- Guides the cord that bends a prosthetic finger's outer joint, 200 a year.
- Cord: braided polyethylene, 1 mm, but 1.4 mm where its end is spliced, and the splice lies on this part. It pulls with up to 320 N.
- The splice's middle must run at 5 mm from the joint's axis, so that this joint bends as much as the knuckle.
- Axle: a 3 mm steel pin on that axis.
- Room: a slot in the moving link, 2.3 mm wide, with a radius of 5.1 mm about the pin, but open on the side where the cord runs. The link is printed nylon.
- The part may turn with the link.
- Sweat, a little grease.

If the cord ran on the nylon itself, it would press with 320 N / (4.3 mm × 1.4 mm) = 53 MPa, about what printed nylon yields at, and would saw into it as well. A small metal pulley takes that pressure and passes the pull straight to the pin.

Its groove floor has a radius of 4.3 mm, which puts the middle of a 1.4 mm splice at 5.0. The groove is 1.5 mm wide, so the splice does not jam. That leaves cheeks of 0.3 mm in a total width of 2.1 mm, with 0.1 mm to each side in the slot. The rim stands 0.6 mm above the floor, enough to guide the cord, and clears the slot by 0.2 mm. The splice has only 0.05 mm to each side and would fray on sharp edges, so the groove's two edges at the rim are rounded by 0.1 mm before the part is anodised.

The part is turned from 7075 bar in one setting, with a 3.05 mm bore. Hard anodising gives the floor a skin that the cord will not wear quickly.

CAD program (CadQuery, mm):

```python
"""Cord pulley. It turns with the middle link, and keeps the cord off the nylon."""

import cadquery as cq

SPLICE_D = 1.4
DRUM_R = 5
PULLEY_R = 4.9
PULLEY_W = 2.1
PULLEY_GROOVE = SPLICE_D + 0.1
PULLEY_EDGE = 0.1  # rounds the groove's edges at the rim, on which the splice would fray
HINGE_D = 3
HINGE_FREE = HINGE_D + 0.05


def turned(profile):
    """A half section of (radius, z) points, revolved about Z."""
    return cq.Workplane("XZ").polyline(profile).close().revolve(360, (0, 0, 0), (0, 1, 0))


def spool(bore, waist, rim, heights):
    """The half section of a pulley: its groove lies between the first two heights."""
    low, high, top = heights
    return [(bore, 0), (rim, 0), (rim, low), (waist, low), (waist, high), (rim, high), (rim, top), (bore, top)]


cheek = (PULLEY_W - PULLEY_GROOVE) / 2
pulley = turned(spool(HINGE_FREE / 2, DRUM_R - SPLICE_D / 2, PULLEY_R, (cheek, PULLEY_W - cheek, PULLEY_W)))
pulley = (
    pulley.edges("%CIRCLE")
    .edges(cq.selectors.RadiusNthSelector(-1))
    .filter(lambda e: cheek / 2 < e.Center().z < PULLEY_W - cheek / 2)
    .fillet(PULLEY_EDGE)
)

result = pulley
```
